This part passes a robot joint's torque, 107 N m at peak, from its gear to the next link, whose end face is the datum: the link has an 82 mm bore 10.5 mm deep, a 93 mm face with a 3 mm dowel standing 2 mm out at 43.75 mm radius, and 24 radial M3 screws 4.5 mm inside, each tightened to 2.5 kN. On the other side, the gear's 70 mm output ring ends 0.3 mm from the datum and has 16 M3 threads on a 62 mm circle, small screw heads inside a 25 mm circle turn fast and stand 1 mm out past that ring, and the fixed housing begins at 2.8 mm. A 14 mm cable tube runs through the middle, must be locked after sliding to its setting, and may let no gear grease past; 1,500 flanges are needed a year.

The flange has to centre two neighbours on one axis in very little length, so I turn it from bar. The radial threads are only 5.3 mm deep and each carries 2.5 kN, which is why I use 7075 and not a softer alloy.

One side is a 10 mm spigot with 0.02 mm of play in the link. A 2.2 mm collar seats on the link's face and leaves 0.6 mm to the housing, and the dowel enters a hole in it. The other side has a shallow recess that centres the gear ring.

Sixteen M3 screws hold the gear: 107 / (16 x 0.031) = 216 N each, which friction under the heads' clamping can carry. The heads are sunk 3.3 mm, clear of the radial threads. A 27 mm relief, 2 mm deep, leaves 1 mm over the fast-turning heads.

O-ring grooves in the gear's seat and in the tube's bore hold back grease. A radial set screw locks the tube.

The part in CadQuery (millimetres):

```python
"""Large output flange. z = 0 is the fixed housing's end, and +z looks toward the gear; the link's end face, the brief's datum, lies at z = -2.8."""

import cadquery as cq

COLLAR = 2.2
SEAM_GAP = 0.6
SPIGOT = 10
SEAM = COLLAR + SEAM_GAP
SEAM_SCREW_AT = 4.5
SEAM_THREAD, SEAM_FIT = 5.3, 0.02  # into the spigot, and the spigot's play at H6/h6
DOWEL_D = 3
DOWEL_PLAY = 0.02
FIT = 0.03
LEAD_IN = 0.5
EDGE = 0.3
LAND_D, SPIGOT_D, SEAM_SCREWS = 93, 82, 24
SPLINE_D, SPLINE_PCD, SPLINE_SCREWS = 70, 62, 16
SPLINE_RING = (54, 1)
SPLINE_Z = -2.5
SPLINE_SEAT = 3.3
CAM_RELIEF = (27, 2)
TUBE_D = 14
TUBE_SCREW_Z = -10.2
TUBE_SCREW = 8
TUBE_RING = (TUBE_D, 1)
TUBE_RING_Z = -6.8
M3, PITCH, CLEARANCE, HEAD_ROOM = 3, 0.5, 3.4, 5.8
GROOVE_WIDTH, GROOVE_SHARE = 1.6, 0.76  # of an O-ring's groove, for a cord of 1
OUTPUT_FACE = -SEAM - SPIGOT
DOWEL_R = (LAND_D + SPIGOT_D) / 4
TUBE_SCREW_R, TUBE_SCREW_WAY = TUBE_D / 2 + TUBE_SCREW, 3.2  # where its thread starts, and the hole that leads there


def o_ring_groove(ring):
    """Mean diameter, width and depth."""
    bore, cord = ring
    return bore + cord, GROOVE_WIDTH, GROOVE_SHARE * cord


def radial_rod(d, r0, r1, z, angle):
    """A rod from radius r0 out to r1."""
    return (
        cq.Workplane("YZ", origin=(r0, 0, z))
        .circle(d / 2)
        .extrude(r1 - r0)
        .rotate((0, 0, 0), (0, 0, 1), angle)
    )


spigot, pilot, bore = (SPIGOT_D - SEAM_FIT) / 2, (SPLINE_D + FIT) / 2, (TUBE_D + FIT) / 2
land = LAND_D / 2
relief, floor = CAM_RELIEF[0] / 2, SPLINE_Z - CAM_RELIEF[1]

flange = (
    cq.Workplane("XZ")
    .polyline([
        (bore, OUTPUT_FACE + EDGE),
        (bore + EDGE, OUTPUT_FACE),
        (spigot - LEAD_IN, OUTPUT_FACE),
        (spigot, OUTPUT_FACE + LEAD_IN),
        (spigot, -SEAM),
        (land, -SEAM),
        (land, -SEAM_GAP - EDGE),
        (land - EDGE, -SEAM_GAP),
        (pilot + LEAD_IN, -SEAM_GAP),
        (pilot, -SEAM_GAP - LEAD_IN),
        (pilot, SPLINE_Z),
        (relief, SPLINE_Z),
        (relief, floor),
        (bore + LEAD_IN, floor),
        (bore, floor - LEAD_IN),
    ])
    .close()
    .revolve(360, (0, 0, 0), (0, 1, 0))
)

# O-ring grooves
mean, width, depth = o_ring_groove(SPLINE_RING)
flange = flange.cut(
    cq.Workplane("XY", origin=(0, 0, SPLINE_Z))
    .circle((mean + width) / 2)
    .circle((mean - width) / 2)
    .extrude(-depth)
)
_, tube_width, tube_depth = o_ring_groove(TUBE_RING)
flange = flange.cut(
    cq.Workplane("XY", origin=(0, 0, TUBE_RING_Z))
    .circle(TUBE_D / 2 + tube_depth)
    .extrude(tube_width / 2, both=True)
)

# spline screws, their heads in the output face
flange = (
    flange.faces("<Z")
    .workplane(origin=(0, 0, OUTPUT_FACE))
    .polarArray(SPLINE_PCD / 2, 180 / SPLINE_SCREWS, 360, SPLINE_SCREWS)
    .cboreHole(CLEARANCE, HEAD_ROOM, SPLINE_SEAT)
)

# seam screws: the thread, and the deeper hole under it
seam_r, seam_z = SPIGOT_D / 2, -SEAM - SEAM_SCREW_AT
for k in range(SEAM_SCREWS):
    angle = (k + 0.5) * 360 / SEAM_SCREWS
    flange = flange.cut(
        radial_rod(M3, seam_r - SEAM_THREAD, seam_r + 1, seam_z, angle),
        radial_rod(M3 - PITCH, seam_r - SEAM_THREAD - 3 * PITCH, seam_r + 1, seam_z, angle)
    ) if False else flange.cut(
        radial_rod(M3, seam_r - SEAM_THREAD, seam_r + 1, seam_z, angle)
    ).cut(
        radial_rod(M3 - PITCH, seam_r - SEAM_THREAD - 3 * PITCH, seam_r + 1, seam_z, angle)
    )

# dowel
flange = (
    flange.faces(">Z")
    .workplane(origin=(DOWEL_R, 0, -SEAM_GAP))
    .hole(DOWEL_D + DOWEL_PLAY, COLLAR)
)

# tube screw
flange = flange.cut(radial_rod(TUBE_SCREW_WAY, TUBE_SCREW_R, SPIGOT_D / 2 + 1, TUBE_SCREW_Z, 180))
flange = flange.cut(radial_rod(M3, TUBE_SCREW_R - TUBE_SCREW - 1, TUBE_SCREW_R + 1, TUBE_SCREW_Z, 180))

result = flange
```
